- Job: connects a screen, buried in a cast epoxy bushing, to a wire outside, which leads to a voltage indicator or to earth.
- Nine bushings in each unit have a brass screen tube 45 outside with a 1 mm wall; their taps feed the voltage indicators. Three have one of bore 50, outside 54; their taps earth the screen.
- In both kinds the epoxy flange ends at radius 43 from the bushing's axis. The tap leaves it radially.
- Outside, a push-on receptacle for a 3 mm round pin needs at least 8 mm of bare pin.
- Electrical duty: about 50 microamperes, at most 90 V to earth.
- It is joined to the screen before the resin is cast round both.
- One piece for both bushings is wanted: 12,000 a year.

Current and voltage are negligible, so the receptacle and the resin decide the part. It is a plain 3 mm pin of the same brass as the screens, which solders well to them. Lengths are sawn from wire and tumbled; no turning is needed.

One length of 30 mm serves both bushings. Starting at the inner face of the smaller screen, at radius 21.5, it ends at 51.5 and stands 8.5 mm out of the flange. From radius 25 in the larger one it ends at 55 and stands 12 mm out. Both give the receptacle its 8 mm.

Small 0.3 mm chamfers at both ends help it into the screen's hole and into the receptacle, and make it the same either way round.

CAD program (FreeCAD, mm):

```python
"""Screen tap."""

import FreeCAD as App
import Part
from FreeCAD import Vector

TAP_L = 30

edge = 0.3

tap = Part.makeCylinder(3 / 2, TAP_L)
ends = [e for e in tap.Edges if isinstance(e.Curve, Part.Circle)]

result = tap.makeChamfer(edge, ends)
Part.show(result)
```
